- Job: ends the tendon of a soft powered glove at the fingertip, and passes its pull to the finger without pinching.
- Datum: the centre of the fingertip's dome; the axis runs to the tip.
- Outside: one layer of knit with a domed inside, 19.1 mm across. The part is sewn into it.
- Inside: a fingertip about 17 mm across, with its nail. The pad should keep as much feeling as possible.
- Tendon: one 0.3 mm braid that comes up both sides of the finger and passes over the nail side. Its mean pull is at 50° to the finger's axis.
- Load: 26 N in a grasp, 42 N in a fault.
- Skirt no longer than 8 mm behind the datum, to clear the end joint.
- Sweat and washing. 100 a year.

A thimble lets the whole fingertip take the pull: 26 N over a 17.4 mm bore is 26 / 238 mm² = 0.11 MPa. The finger should seat in the dome, so the rim is only rounded and not meant to bear.

The wall is 0.8 mm at the sides and grows to about 1.5 mm where the tendon crosses above the nail, of which the groove leaves 0.9 mm. The skirt reaches 6 mm back over the nail but only 2 mm over the pad, which leaves the pad freer.

Each flank has two 1 mm holes for lacing the braid in and out. Between the flanks it lies in a groove 0.8 mm wide and up to 0.55 mm deep, tilted 50° toward the nail. So the pull passes close to the dome's centre and draws the thimble on instead of tipping it. Two more holes on the nail side take the stitches.

Powder-printed PA12 suits the thin dome and the slanted groove. It is printed crown up.

The model, in CadQuery:

```python
"""Fingertip anchor 19. make_anchor builds it about the centre of its dome; the result is then placed on the middle finger, in the glove's coordinates."""

import math
import cadquery as cq

WRIST_HEIGHT = 60.2
CLOTH = 0.5  # thin stretch knit
LAP_GAP = 0.05  # between two layers of a lapped seam
HAND_LEAN = 30  # the knuckle line against the wrist
PALM_LENGTH = 100  # wrist to the seam at the finger roots

MIDDLE = {
    "root": (1, 52),  # y, place along the knuckle line
    "knuckle": 5,  # from the root seam to the first axis
    "spread": -8,
    "roll": -8,
    "lengths": (42, 27.5, 18),  # from axis to axis, and to the tip
    "bends": (14, 27, 2),  # the joints' angles as it stands
    "tip": 9.5,  # radius of its thimble
}
ANCHOR_WALL, ANCHOR_CROWN, ANCHOR_SKIRTS, ANCHOR_RIM = 0.8, 1, (6, 2), 0.3  # the dome's inside is set back so far, to thicken the crown; skirt over the nail, and over the pad
ANCHOR_PULL, ANCHOR_PITCH, ANCHOR_HOLE = 50, 3, 1  # the first is the tendon's mean angle to the end phalanx
ANCHOR_GROOVE, ANCHOR_GROOVE_DEPTH, ANCHOR_RUNOUT = 0.8, 0.55, 0.1  # the groove is deepest over the nail, and clears the flanks by the last
LINING = CLOTH + LAP_GAP  # depth of the thimble under the outside of the knit

ORIGIN, X, Y, Z = (0, 0, 0), (1, 0, 0), (0, 1, 0), (0, 0, 1)
WRIST = cq.Location((0, 0, WRIST_HEIGHT))
KNUCKLES = cq.Location(ORIGIN, Y, -HAND_LEAN)


def fingertip(d):
    """The frame at the tip of a finger: -x runs to the tip, -y is the palm side, z the joint's axis."""
    frame = (
        KNUCKLES
        * cq.Location((-PALM_LENGTH - d["knuckle"], *d["root"]))
        * cq.Location(ORIGIN, Y, -d["spread"])
        * cq.Location(ORIGIN, X, d["roll"])
    )
    for length, bend in zip(d["lengths"], d["bends"]):
        frame = frame * cq.Location(ORIGIN, Z, bend) * cq.Location((-length, 0, 0))
    return frame


def make_anchor(tip):
    """A thimble under the knit of a fingertip. z runs to the tip from the centre of its dome, -y is the palm side."""
    bore, (long, short) = tip - ANCHOR_WALL, ANCHOR_SKIRTS
    rim = cq.Plane(origin=(0, 0, -(long + short) / 2), xDir=X, normal=(0, long - short, 2 * tip))

    def outside(angle):
        a = math.radians(angle)
        return tip * math.cos(a), tip * math.sin(a)

    middle = bore * math.sqrt(0.5)
    anchor = (
        cq.Workplane("XZ")
        .moveTo(tip, 0)
        .threePointArc(outside(36), outside(72))
        .lineTo(0, outside(72)[1])
        .lineTo(0, bore - ANCHOR_CROWN)
        .threePointArc((middle, middle - ANCHOR_CROWN), (bore, -ANCHOR_CROWN))
        .lineTo(bore, -long - 1)
        .lineTo(tip, -long - 1)
        .close()
        .revolve(360, (0, 0), (0, 1))
        .cut(cq.Workplane(rim).rect(4 * tip, 4 * tip).extrude(-2 * tip))
        .faces("<Z")
        .edges()
        .fillet(ANCHOR_RIM)
    )
    groove = (
        cq.Workplane(obj=cq.Solid.makeTorus(tip + ANCHOR_GROOVE / 2 + ANCHOR_RUNOUT, ANCHOR_GROOVE / 2))
        .rotate(ORIGIN, X, 90)
        .translate((0, 0, -ANCHOR_GROOVE_DEPTH - ANCHOR_RUNOUT))
        .rotate(ORIGIN, X, -ANCHOR_PULL)
    )
    tendon_holes = (
        cq.Workplane("YZ")
        .pushPoints([(0, side * ANCHOR_PITCH / 2) for side in (1, -1)])
        .circle(ANCHOR_HOLE / 2)
        .extrude(1.5 * tip, both=True)
        .rotate(ORIGIN, X, -ANCHOR_PULL)
    )
    stitch_holes = (  # for the stitches that hold it in the knit
        cq.Workplane("XZ")
        .pushPoints([(side * ANCHOR_PITCH / 2, 2.5 - long) for side in (1, -1)])
        .circle(ANCHOR_HOLE / 2)
        .extrude(-tip)
    )
    return anchor.cut(groove).cut(tendon_holes).cut(stitch_holes)


ALONG = cq.Location(cq.Plane(origin=ORIGIN, xDir=(0, 0, 1), normal=(-1, 0, 0)))  # from a phalanx's frame to that of an anchor


def anchor_place(d):
    return WRIST * fingertip(d) * cq.Location((d["tip"] + LINING, 0, 0)) * ALONG


result = cq.Workplane(obj=make_anchor(MIDDLE["tip"]).val().moved(anchor_place(MIDDLE)))
```
